A robot's forearm is rolled by three spur stages in an oil-filled case. This is the first countershaft: it takes torque from one wheel and passes it to the next at 70:17.

All positions are in mm from the shaft's rear end. Ball bearings 6004 (20 × 42 × 12) sit at 0–12 and 70–82. The driving wheel has a 20 mm bore and fills 50–69, with a 1 mm ring between it and the bearing. The driven wheel has 70 teeth of module 2, lies at 15–37, and turns on an axis 87 mm away. That mesh may have 0.10 mm of play.

Peak torque is 70 Nm, in both directions, at up to about 730 rpm. Quantity: 600 a year.

Ratio and centre distance call for a 17-tooth pinion, whose root is only 29 mm across. On a separate pinion, a standard keyway for a 20 mm shaft would leave 1.7 mm of steel under the teeth, so I cut the teeth into the shaft itself.

It is turned from 16MnCr5, key-seated, hobbed and case-hardened. Both journals and the flanks are then ground, the flanks because of the 0.10 mm limit.

The pinion is 24 mm wide and covers the wheel by 1 mm on each side. Next to it the shaft is 26 mm thick: below the tooth root, so the hob runs out freely, and above 20 mm, so bearing and wheel have shoulders.

One 6 × 18 mm key drives the pressed-on wheel. At peak it carries 70 Nm / 10 mm = 7 kN, or about 230 MPa on its flank in the hub.

The part in build123d (millimetres):

```python
"""First shaft."""

import math
from collections import namedtuple
from build123d import *

Facing = namedtuple("Facing", "name way level spot d inner height", defaults=(0, 5))
Flat = namedtuple("Flat", "name way level low high corner height", defaults=(31.5, 5))
Bore = namedtuple("Bore", "name way level spot d depth cored", defaults=(0,))
Mouth = namedtuple("Mouth", "name way level spot d")  # the lead-in at the far end of a bore, where an O-ring enters
BackFace = namedtuple("BackFace", "name way level spot d inner width")  # the far side of a flange, faced by a disc cutter
Slot = namedtuple("Slot", "name way level spot width length depth angle")
SpotFaces = namedtuple("SpotFaces", "name way level spots d height")
Reamed = namedtuple("Reamed", "name way level spots d depth")
Tapped = namedtuple("Tapped", "name way level spots d depth fine", defaults=(0,))
Round = namedtuple("Round", "outside bore chamfer leads", defaults=((), 0.4, ()))  # steps (diameter, up to z), from z = 0
Teeth = namedtuple("Teeth", "module count start end backlash")  # backlash: this gear's half
Keyway = namedtuple("Keyway", "width top seat count", defaults=(1,))  # top and seat count from the shaft's axis
WAYS = {"+X": (1, 0, 0), "-X": (-1, 0, 0), "+Y": (0, 1, 0), "-Y": (0, -1, 0), "+Z": (0, 0, 1), "-Z": (0, 0, -1)}
PITCH = {3: 0.5, 4: 0.7, 5: 0.8, 6: 1, 8: 1.25, 10: 1.5, 12: 1.75, 16: 2, 20: 2.5}
CENTRE = (0, 0)
CUT = Mode.SUBTRACT


def polar(radius, angle, centre=CENTRE):
    return centre[0] + radius * math.cos(math.radians(angle)), centre[1] + radius * math.sin(math.radians(angle))


def heading(a, b):
    return math.degrees(math.atan2(b[1] - a[1], b[0] - a[0]))


def swung(spot, angle, centre=CENTRE):
    return polar(math.hypot(*spot[:2]), heading(CENTRE, spot) + angle, centre) + tuple(spot[2:])


def circle_of(d, count, start=0, centre=CENTRE, skip=()):
    return tuple(polar(d / 2, start + 360 * k / count, centre) for k in range(count) if k not in skip)


def both_sides(*spots):
    """The spots and their mirror images, in order round an outline."""
    return (*((u, -v, *r) for u, v, *r in spots), *spots[::-1])


def box(width, height, radius, centre=CENTRE):
    return tuple((centre[0] + u * width / 2, centre[1] + v * height / 2, radius) for u, v in ((-1, -1), (1, -1), (1, 1), (-1, 1)))


BACKLASH_4 = (0.06, 0.05, 0.03)
THROW = 0.2  # how far an eccentric step or bore lies off the axis; this shaft has none
KEYS = {19: Keyway(6, 12.3, 6), 20: Keyway(6, 12.8, 6.5), 25: Keyway(8, 15.8, 8.5, 2), 26: Keyway(6, 16, 12, 6),
        32: Keyway(10, 19.3, 11)}  # DIN 6885 keys; 26 is the spline ISO 14 6 x 26 x 32


def off_centre(spot):
    return spot[0], spot[1] + THROW


FIRST_SHAFT_TEETH = Teeth(2, 17, 14, 38, BACKLASH_4[1])
FIRST_SHAFT = Round(((20.01, 12), (26, 14), (38, 38), (26, 50), (20.012, 82)))
KEY_SEATS = {"first": (20, 59.5, 18), "second": (25, 27, 28)}  # shaft, middle, length


def point(way, level, spot=CENTRE):
    k = "XYZ".index(way[-1])
    return (*spot[:k], level, *spot[k:])


def plane(way, level, spot=CENTRE):
    return Plane(point(way, level, spot), x_dir=(0, 1, 0) if way[1] == "X" else (1, 0, 0), z_dir=WAYS[way])


def on(way, level, spot=CENTRE, turn=0):
    return plane(way, level, spot).location * Rot(0, 0, turn)


def across(axis, level):
    """The sketch plane whose two coordinates are those of a spot."""
    return plane({"X": "+X", "Y": "-Y", "Z": "+Z"}[axis], level)


def chain(arcs):
    """A face bounded by arcs (three points) or corners (one point), with straight lines between them."""
    edges = []
    for here, after in zip(arcs, arcs[1:] + arcs[:1]):
        if len(here) == 3:
            edges.append(Edge.make_three_point_arc(*here))
        if (Vector(here[-1]) - Vector(after[0])).length > 1e-6:
            edges.append(Edge.make_line(here[-1], after[0]))
    return Face(Wire(edges))


def outline(corners, grow=0):
    """A polygon of corners (u, v) or (u, v, radius), anticlockwise, grown all round."""
    spots, arcs = [Vector(*c[:2]) for c in corners], []
    for k, corner in enumerate(corners):
        a, b = (spots[k] - spots[k - 1]).normalized(), (spots[(k + 1) % len(spots)] - spots[k]).normalized()
        tip = spots[k] + Vector(a.Y + b.Y, -a.X - b.X) * (grow / (1 + a.dot(b)))
        if len(corner) == 2:
            arcs.append((tip,))
            continue
        half = math.acos(a.dot(b)) / 2
        radius = max(corner[2] + math.copysign(1, a.cross(b).Z) * grow, 2)
        run = radius * math.tan(half)
        arcs.append((tip - a * run, tip + (b - a).normalized() * (radius / math.cos(half) - radius), tip + b * run))
    return chain(arcs)


def belt(circles, grow=0):
    """The outline of a belt laid anticlockwise round circles (u, v, radius)."""
    normals = [heading(a, b) - math.degrees(math.acos((a[2] - b[2]) / math.dist(a[:2], b[:2]))) for a, b in zip(circles, circles[1:] + circles[:1])]
    return chain([tuple(polar(c[2] + grow, normals[k - 1] + part * ((normals[k] - normals[k - 1]) % 360), c) for part in (0, 0.5, 1))
                  for k, c in enumerate(circles)])


def prism(axis, sketch, start, end, mode=Mode.ADD):
    extrude(across(axis, start) * sketch, end - start, dir=WAYS["+" + axis], mode=mode)


def spun(profile):
    """A solid about Z from a closed profile of (diameter, z) or (diameter, z, corner radius)."""
    return Solid.revolve(Plane.XZ * outline([(d / 2, *rest) for d, *rest in profile]), 360, Axis.Z)


def turned(axis, profile, spots=(CENTRE,), mode=Mode.ADD):
    add([on("+" + axis, 0, spot) * spun(profile) for spot in spots], mode=mode)


def tube(bore, outside, start, end, mode=Mode.ADD):
    turned("Z", [(bore, start), (outside, start), (outside, end), (bore, end)], mode=mode)


def pitch_of(cut):
    return cut.fine or PITCH[cut.d]


def pilot_of(cut):
    """Diameter and full depth of the hole that is drilled for a feature."""
    if isinstance(cut, Tapped):
        return round(cut.d - pitch_of(cut) + 0.01, 1), cut.depth + 2 * pitch_of(cut)
    if isinstance(cut, Reamed):
        return cut.d - (0.2 if cut.d < 13 else 0.5), cut.depth + 1
    return cut.d, cut.depth


def slot_ends(cut):
    return circle_of(cut.length - cut.width, 2, cut.angle, cut.spot)


LEAD_IN, DRILL_POINT = 0.8, 0.3
MOUTH, LEAD_SLOPE = 1, math.tan(math.radians(30))  # lead-ins for O-rings and lips


def machine(cuts):
    """Takes faces, bores and holes out of the part that is being built."""
    tools = []
    for cut in cuts:
        if isinstance(cut, Flat):
            (u0, v0), (u1, v1) = cut.low, cut.high
            sketch = outline(box(u1 - u0, v1 - v0, cut.corner, ((u0 + u1) / 2, (v0 + v1) / 2)))
            tools.append(Solid.extrude(across(cut.way[1], cut.level) * sketch, Vector(WAYS[cut.way]) * cut.height))
            continue
        if isinstance(cut, Slot):
            sketch = belt([(*end, cut.width / 2) for end in slot_ends(cut)])
            tools.append(Solid.extrude(across(cut.way[1], cut.level) * sketch, Vector(WAYS[cut.way]) * -cut.depth))
            continue
        if isinstance(cut, Facing):
            profile = [(cut.inner, 0), (cut.d, 0), (cut.d, cut.height), (cut.inner, cut.height)]
        elif isinstance(cut, BackFace):
            profile = [(cut.inner, -cut.width), (cut.d, -cut.width), (cut.d, 0), (cut.inner, 0)]
        elif isinstance(cut, SpotFaces):
            profile = [(0, 0), (cut.d, 0), (cut.d, cut.height), (0, cut.height)]
        elif isinstance(cut, Mouth):
            profile = [(0, 0), (cut.d + 2 * MOUTH, 0), (cut.d - 2 * MOUTH, 2 * MOUTH / LEAD_SLOPE), (0, 2 * MOUTH / LEAD_SLOPE)]
        elif isinstance(cut, Bore):
            profile = [(0, -cut.depth), (cut.d, -cut.depth), (cut.d, -LEAD_IN), (cut.d + 2 * LEAD_IN, 0), (0, 0)]
        else:
            d, depth = pilot_of(cut)
            mouth = [(d, 0)] if d == cut.d else [(d, -cut.depth), (cut.d, -cut.depth), (cut.d, 0)]
            profile = [(0, -depth - DRILL_POINT * d), (d, -depth), *mouth, (0, 0)]
        tools += [on(cut.way, cut.level, spot) * spun(profile) for spot in (cut.spots if "spots" in cut._fields else [cut.spot])]
    add(tools, mode=CUT)


def contour(steps, side, size, leads=()):
    """(diameter, z) along the outside (side 1) or the bore (side -1) of a round piece, with every edge chamfered."""
    points, start, cones = [], 0, {(lead.d, lead.end): (lead.drop, lead.drop / LEAD_SLOPE) for lead in leads}
    for k, (d, end) in enumerate(steps):
        before, after = (min(size, side * (d - steps[n][0]) / 2) if 0 <= n < len(steps) else size for n in (k - 1, k + 1))
        (before, run_in), (after, run_out) = cones.get((d, "-Z"), (before, before)), cones.get((d, "+Z"), (after, after))
        points += [(d - 2 * side * before, start), (d, start + run_in)] if before > 0.1 else [(d, start)]
        points += [(d, end - run_out), (d - 2 * side * after, end)] if after > 0.1 else [(d, end)]
        start = end
    return [p for k, p in enumerate(points) if k == 0 or math.dist(p, points[k - 1]) > 1e-6]


def blank(shape):
    inside = contour(shape.bore, -1, shape.chamfer) or [(0, 0), (0, shape.outside[-1][1])]
    turned("Z", contour(shape.outside, 1, shape.chamfer, shape.leads) + inside[::-1])


def hobbed(teeth):
    """Cuts 20 degree involute teeth with the root that a hob leaves; a gap lies on +X."""
    m, angle = teeth.module, math.radians(20)
    radius, tip = m * teeth.count / 2, 0.2 * m
    deep, half = 1.25 * m - tip, math.pi * m / 4 + teeth.backlash / 2

    def rolled(depth, side, slope):
        reach = depth / math.tan(slope)
        return math.hypot(radius - depth, reach), math.degrees(math.atan2(reach, radius - depth) - (reach - side) / radius)

    def involute(r):
        pressure = math.acos(radius * math.cos(angle) / r)
        return r, math.degrees(half / radius + math.tan(pressure) - pressure - math.tan(angle) + angle)

    land = half - deep * math.tan(angle) - tip / math.cos(angle)
    root = [rolled(deep + tip * math.sin(s), land + tip * math.cos(s), s) for s in map(math.radians, (90, 60, 40, 27, 20))]
    flank = [root[-1], *(involute(root[-1][0] + (radius + m - root[-1][0]) * part) for part in (0.2, 0.45, 0.7, 1))]
    edges, step = [], 360 / teeth.count
    for k in range(teeth.count):
        rising = [Vector(polar(r, k * step + a)) for r, a in root + flank[1:]]
        falling = [Vector(polar(r, (k + 1) * step - a)) for r, a in (root + flank[1:])[::-1]]
        edges += [Edge.make_spline(rising), Edge.make_line(rising[-1], falling[0]), Edge.make_spline(falling),
                  Edge.make_line(falling[-1], polar(root[0][0], (k + 1) * step + root[0][1]))]
    tube(2 * radius - 2.6 * m, 2 * radius + 4 * m, teeth.start, teeth.end, CUT)
    prism("Z", Face(Wire(edges), [Wire.make_circle(radius - 1.3 * m)]), teeth.start, teeth.end)


def key_angles(key):
    return range(0, 360, 360 // key.count)


def keyway(key, start, end, mode=CUT):
    for angle in key_angles(key):
        prism("Z", outline([swung(corner, angle) for corner in both_sides((key.seat, key.width / 2), (key.top, key.width / 2))]), start, end, mode)


def key_shape(width, middle, length):
    return belt(((0, middle - (length - width) / 2, width / 2), (0, middle + (length - width) / 2, width / 2)))


def key_seat(shaft, middle, length):
    key = KEYS[shaft]
    for angle in key_angles(key):
        extrude(Rot(0, 0, angle) * (across("X", key.seat) * key_shape(key.width, middle, length)), key.top - key.seat, dir=polar(1, angle), mode=CUT)


shape = FIRST_SHAFT
teeth = FIRST_SHAFT_TEETH
cuts = ()
keyed = False
seat = KEY_SEATS["first"]
eccentric = None

with BuildPart() as piece:
    blank(shape)
    if cuts:
        machine(cuts)
    if keyed:
        keyway(KEYS[shape.bore[0][0]], 0, shape.bore[-1][1])
    if seat:
        key_seat(*seat)
    if eccentric:
        d, length, inside = eccentric
        low, high = (0, d) if inside else (d, d + 2)
        turned("Z", [(low, 0), (high, 0), (high, length), (low, length)], [off_centre(CENTRE)], CUT)
    if teeth:
        hobbed(teeth)

result = piece.part
```
